Needed: 1,200 small gear wheels a year for the first reduction of a servo, about 2.2:1.

The wheel sits on a pinion shaft. There, nine cut-down teeth form a seat 3.012 mm across and 1.1 mm long, with a shoulder at its upper end. Count heights from the lower end of this seat.

The motor's pinion drives it from 4.35 mm away: nine teeth, module 0.3, shift +0.45, tip diameter 3.48, reaching from -0.2 to 2.0. The wheel turns in a round pocket 6.6 mm across, with its floor at -0.2.

It transmits 21 mN m at peak and runs at 6,300 rpm in grease, both ways.

Twenty teeth against nine give 2.2:1. A shift of -0.45 balances the pinion's and keeps the centres at 4.35 mm. The tip diameter comes to 6.33 mm, which leaves 0.13 mm to the pocket all round.

The wheel is a plain disc, 1.1 mm thick, as long as its seat. The motor pinion reaches past it on both sides, so the full face meshes.

The bore is 3.00 mm and presses onto the 3.012 mm seat. It is ground after hardening, because the heat moves it by as much as the fit allows. Nearly 1 mm of rim stands between bore and tooth roots to hold the press. A 0.1 mm chamfer breaks the bore's upper edge.

I take 16MnCr5, turned, hobbed and case-hardened: the flanks get hard while the pressed rim stays tough inside.

The part in FreeCAD (millimetres):

```python
"""First wheel."""

import math
import FreeCAD as App
import Part
from FreeCAD import Vector

SEAM_CHAMFER = 0.1
PRESSURE_ANGLE, DEDENDUM = 20, 1.25
THIN_FAST = 0.015
MODULE, TEETH, SHIFT, ADDENDUM = 0.3, 20, -0.45, 1
STUB_1 = 3
WHEEL_1_Z = (28.5, 29.6)

TIP_D = MODULE * (TEETH + 2 * (SHIFT + ADDENDUM))
ROOT_D = MODULE * (TEETH + 2 * (SHIFT - DEDENDUM))
BASE_D = MODULE * TEETH * math.cos(math.radians(PRESSURE_ANGLE))


def involute(angle):
    return math.tan(angle) - angle


def half_tooth(d):
    """Half the angle that a tooth spans at a diameter."""
    flank = math.radians(PRESSURE_ANGLE)
    thick = MODULE * (math.pi / 2 + 2 * SHIFT * math.tan(flank)) - THIN_FAST
    return math.degrees(thick / (MODULE * TEETH) + involute(flank) - involute(math.acos(BASE_D / d)))


def polar(radius, angle):
    return Vector(radius * math.cos(math.radians(angle)), radius * math.sin(math.radians(angle)), 0)


def spline(points):
    curve = Part.BSplineCurve()
    curve.interpolate(points)
    return curve.toShape()


def tooth_gaps(height):
    """What the hob takes from a blank; one tooth stands on +x."""
    base_r, root_r, outer_r = BASE_D / 2, ROOT_D / 2, TIP_D / 2 + 0.01
    radii = [base_r + share * (outer_r - base_r) for share in (0, 0.1, 0.3, 0.6, 1)]
    side = [(r, half_tooth(2 * r)) for r in radii]
    near, far = [polar(r, a) for r, a in side], [polar(r, 360 / TEETH - a) for r, a in side]
    outside = polar(outer_r + MODULE, 180 / TEETH)
    outline = Part.Wire([
        spline(near),
        Part.LineSegment(near[-1], outside).toShape(),
        Part.LineSegment(outside, far[-1]).toShape(),
        spline(far),
        Part.Arc(far[0], polar(root_r, 180 / TEETH), near[0]).toShape(),
    ])
    gap = Part.Face(outline).extrude(Vector(0, 0, height))
    return [gap.rotated(Vector(0, 0, 0), Vector(0, 0, 1), k * 360 / TEETH) for k in range(TEETH)]


height = WHEEL_1_Z[1] - WHEEL_1_Z[0]

# A turned blank, its seam turned into a gap so that every tooth tip stays whole
blank = Part.makeCylinder(TIP_D / 2, height)
blank.rotate(Vector(0, 0, 0), Vector(0, 0, 1), 180 / TEETH)
wheel = blank.cut(tooth_gaps(height))

# The bore, chamfered at its upper mouth
wheel = wheel.cut(Part.makeCylinder(STUB_1 / 2, height))
wheel = wheel.cut(Part.makeCone(STUB_1 / 2, STUB_1 / 2 + SEAM_CHAMFER, SEAM_CHAMFER, Vector(0, 0, height - SEAM_CHAMFER)))

result = wheel
Part.show(result)
```
